Behind the nose of an outdoor robot a stereo depth camera, 124 x 29 mm, looks forward; it needs a pane that keeps out rain and grit and hides the camera. The pane lies in a frame of PA12 nylon with a recess of 284 x 72 mm and 8 mm corner radii, whose floor is 4 mm below the body's surface. The frame's clear opening is 270 x 58 mm, and the camera's face stands 8 mm below the surface. The pane should end up a little below the surface, out of reach of scrapes. It must survive thrown stones, cleaning cloths and -20 to 50 °C in full sun. Thirty are needed a year.

Stones rule out glass and make acrylic a risk; polycarbonate takes the knocks. It scratches easily, and sunlight yellows it and makes it brittle, so I use sheet with a hard coat that also blocks ultraviolet, smoked to hide the camera. How much of the camera's light the tint passes must be tested.

The pane is 3 mm thick, so on 0.5 mm of sealant over the recess floor it lies 0.5 mm below the surface and 4.5 mm in front of the camera. It measures 282 x 70 mm, which leaves 1 mm all round. In full sun the smoked pane may reach 80 °C, 60 K above the workshop. From the middle to an end it then grows 141 x 68e-6 x 60 K = 0.6 mm, so it never jams in the frame. The nylon grows more, by about 110e-6 per K, so the pane's ends shift on it by 141 x 42e-6 x 60 K = 0.36 mm. Elastic sealant on the 6 mm ledge follows that movement if 0.5 mm spacers keep it from being squeezed out: it then stretches by 23%, so I choose one that is rated for 25%.

A laser would char polycarbonate, so the outline is routed, with 7 mm corners. The pane stays flat and has no holes, where cracks could start.

The model, in FreeCAD:

```python
"""Window. z = 0 is the pane's back, 3.5 mm below the body's surface, and +z points outward."""

import FreeCAD as App
import Part
from FreeCAD import Vector

WINDOW = (284, 72)
WINDOW_R = 8
WINDOW_T = 3

grow = -1
length = WINDOW[0] + 2 * grow
width = WINDOW[1] + 2 * grow

pane = Part.makeBox(length, width, WINDOW_T, Vector(-length / 2, -width / 2, 0))
corners = [e for e in pane.Edges if e.BoundBox.ZLength > WINDOW_T / 2]
pane = pane.makeFillet(WINDOW_R + grow, corners)

result = pane
Part.show(result)
```
